A camera on top of an optical head needs a cover against light, dust and knocks. It fits over a square spigot on the housing below and takes a lid with the same spigot: both are 40.2 mm square and 8 mm high, with two M3 threads in the back face, 26 mm apart and at half the spigot's height.

The camera is 29 mm square. Its top lies 52 mm above the lower seat, and a plug 6 mm tall stands on it; a flat lead folds down behind. The camera gives off 2.5 W. Keep within 50 mm square. The only load is the pull of a cable on the lid. We need 60 a year.

Two equal square spigots with a plain wall between them describe a length of square tube. Milling this from a block would turn most of it into chips, and bent sheet would leave a seam for light. So it is sawn from 6063 tube, the ends are milled square, and four holes are drilled.

The tube is 44.45 mm square with a 2 mm wall. Its inside of 40.45 mm slips over the spigots with 0.25 mm to spare. Behind the camera that leaves 5.7 mm for the folded lead.

Length follows from the stack: 52 mm to the camera's top, 6 mm of plug, 1 mm of room and the lid's 8 mm spigot make 67 mm. All four 3.4 mm holes are in the back, where the threads are, so the other three sides stay plain. Aluminium spreads the camera's heat over the whole wall.

The model, in FreeCAD:

```python
"""Camera housing."""

import FreeCAD as App
import Part
from FreeCAD import Vector

CLEARANCE = {2: 2.2, 2.5: 2.7, 3: 3.4, 4: 4.5, 5: 5.5, 6: 6.6, 8: 9}


def grid(first, second):
    return [(a, b) for a in first for b in second]


SPLITTER_W = 44.45
CORNER_R = 4
SPIGOT_H = 8
CASE_WALL = 2
CASE_H = 67
CASE_X = (-13, 13)
CASE_SCREWS = grid(CASE_X, (SPIGOT_H / 2, CASE_H - SPIGOT_H / 2))


def span(width):
    return -width / 2, width / 2


def block(x, y, z, radius):
    """A box between limits, with the edges along z rounded."""
    box = Part.makeBox(x[1] - x[0], y[1] - y[0], z[1] - z[0], Vector(x[0], y[0], z[0]))
    upright = [e for e in box.Edges if e.BoundBox.ZLength > (z[1] - z[0]) / 2]
    return box.makeFillet(radius, upright)


inner = SPLITTER_W - 2 * CASE_WALL
part = block(span(SPLITTER_W), span(SPLITTER_W), (0, CASE_H), CORNER_R)
part = part.cut(block(span(inner), span(inner), (0, CASE_H), CORNER_R - CASE_WALL))
for x, z in CASE_SCREWS:
    part = part.cut(Part.makeCylinder(CLEARANCE[3] / 2, SPLITTER_W, Vector(x, 0, z), Vector(0, 1, 0)))

result = part
Part.show(result)
```
